This lug joins a furnace door to its upper hinge pin and stops the door at 100 degrees. Datums are the pin's axis and the top wall of the door's inner pan, which is 1.52 stainless sheet.

- Pan: its side wall stands 5 from the axis, toward the door's middle. Its top wall is flat from 10.5 behind the axis to 2 in front.
- Pin: a 5 x 14 dowel, fixed in the lug, its top 9 above the wall.
- Bracket on the cabinet: a plate from 5.3 to 8.34 above the wall, with an eye 10 across and a neck 16 from the axis. Its stop edge runs out from the pin toward the door's middle, leaning 10 degrees forward.
- Door skin: 5.2 outside the axis.

The lower hinge carries the weight; this one takes about 25 N sideways. A 50 N push on the open door, 400 from the pin, puts 50 x 0.4 / 2 = 10 N m on each hinge's stop. Yearly need: 200.

Pin seat, support and door stop fit into one small block, milled from 304 so that it can be welded to the stainless pan.

A plate 4.5 thick and 30.5 x 17.5 lies on the pan's top wall. It leaves 0.8 under the bracket, so the hinge doesn't bind. Alone it would hold the pin over only 4.5, so a boss reaches 6 down beside the pan's side wall and raises that to 9.5. The bore is 4.97, for a press fit. The edge 4.5 outside the axis leaves 2 of metal round the bore and 0.7 to the skin.

A heel rises to 8.5, just past the bracket's top. Its flat lies straight behind the pin, from 9 to 13 out, and so meets the stop edge after 100 degrees. There 10 N m gives 10,000 / 11 = 910 N, and bending at the heel's root, taken as 7.5 x 4, is 910 x 2.3 / (7.5 x 4² / 6) = 105 N/mm². Its far corner swings at 13.5, inside the bracket's neck at 16.

CAD program (OpenSCAD, mm):

```openscad
// Upper lug. The origin is on the pin, level with the pan's top wall. A boss stands against the pan's side, and a heel is the door's stop.

$fn = 96;
eps = 0.01;

T_PLATE = 3.04;
TUBE_X = 47;
CAVITY_W = 360;
HINGE_X = 254;
SEAL_LAP = 9;
CHOKE_W = 13;
SEAL_L = CAVITY_W + 2 * SEAL_LAP;
PAN_L = SEAL_L + 2 * CHOKE_W;
LUG_BORE = 4.97;
THRUST_T = 1;  // the washer in the lower hinge, whose lug mirrors this one; here there is none
// the first three count from the pin
LUG_EDGE = 4.5;
LUG_L = 26;
LUG_W = 13;
LUG_T = 4.5;
LUG_BOSS = 6;
LUG_SHOULDER = TUBE_X + PAN_L / 2 - HINGE_X;
HEEL_H = THRUST_T + T_PLATE;
// x, y, corner radius
LUG_OUTLINE = [[LUG_EDGE, -LUG_W, 1], [LUG_EDGE, LUG_EDGE, 3], [-LUG_L, LUG_EDGE, 2], [-LUG_L, -LUG_W, 2]];

// A disc that rounds the corner p = [x, y, radius], on the side of the pin.
module corner(p) {
    translate([p[0] - sign(p[0]) * p[2], p[1] - sign(p[1]) * p[2]])
        circle(r = p[2]);
}

module lug_outline() {
    hull()
        for (p = LUG_OUTLINE) corner(p);
}

module heel_outline() {
    hull() {
        corner(LUG_OUTLINE[0]);
        polygon([[0, -LUG_W], [LUG_EDGE, -5.5], [0.5, -5.5], [0, -9]]);
    }
}

module lug() {
    difference() {
        union() {
            difference() {
                translate([0, 0, -LUG_BOSS])
                    linear_extrude(LUG_BOSS + LUG_T) lug_outline();
                translate([-LUG_L - eps, -LUG_W - eps, -LUG_BOSS - eps])
                    cube([LUG_L + LUG_SHOULDER + eps, LUG_W + LUG_EDGE + 2 * eps, LUG_BOSS + eps]);
            }
            // the heel is rooted in the plate
            translate([0, 0, LUG_T / 2])
                linear_extrude(LUG_T / 2 + HEEL_H) heel_outline();
        }
        translate([0, 0, -LUG_BOSS - eps])
            cylinder(d = LUG_BORE, h = LUG_BOSS + LUG_T + 2 * eps);
    }
}

lug();
```
